- A pressure gauge stands on a shelf behind an etching machine, under a lift-off see-through box. This is the box's left side, and the one that is fastened.
- Datum: the shelf's left edge, where it meets the machine's rear wall. The shelf runs 97 mm back from there.
- The box's top plate lies with its underside 154 mm above the shelf. Front and back plates butt against this side's inner face.
- A block on the shelf, just inside this side, has an M5 thread 45 mm from the wall and 9 mm up. The screw comes from outside.
- The gauge's bezel comes within 11 mm of the shelf's left edge.
- Load: the box weighs about 5 N; occasional knocks.
- Etchant fumes and splashes.
- Quantity: 60 a year.

A see-through side that lives in etchant fumes and is cemented to its neighbours points to clear PVC. The part is a rectangle of 97 × 154 mm, routed from 5 mm sheet. It fills the shelf's depth and the height under the top plate.

The thickness leaves 6 mm between its inner face and the gauge's bezel, and gives the top plate a 5 mm wide edge to be cemented to.

One hole of 5.5 mm, 45 mm from the wall and 9 mm up, passes the M5 screw into the block. With the box weighing only 5 N, a single screw is enough, and the box lifts off once it is out. The hole's edge is 6.2 mm above the lower edge of the plate, so the screw's head has material all round.

The part in CadQuery (millimetres):

```python
"""Gauge box left, drawn lying on its outer face: x runs back from the machine's rear wall, y up from the shelf."""

import cadquery as cq

THIN = 5
CLEARANCE = {3: 3.4, 4: 4.5, 5: 5.5, 6: 6.6, 8: 8.5}
DEPTH = 400
GAUGE_Y = 445
SHELF_Z = 556
SHELF_D = 97
GAUGE_BOX_TOP = 715
GAUGE_SCREW_Z = 565


def plate(length, width, thickness, *drilled):
    """A rectangle of sheet from its corner, with holes (diameter, u, v)."""
    sheet = cq.Workplane("XY").box(length, width, thickness, centered=False)
    for d, u, v in drilled:
        sheet = sheet.cut(cq.Workplane("XY").center(u, v).circle(d / 2).extrude(thickness))
    return sheet


result = plate(SHELF_D, GAUGE_BOX_TOP - THIN - SHELF_Z, THIN, (CLEARANCE[5], GAUGE_Y - DEPTH, GAUGE_SCREW_Z - SHELF_Z))
```
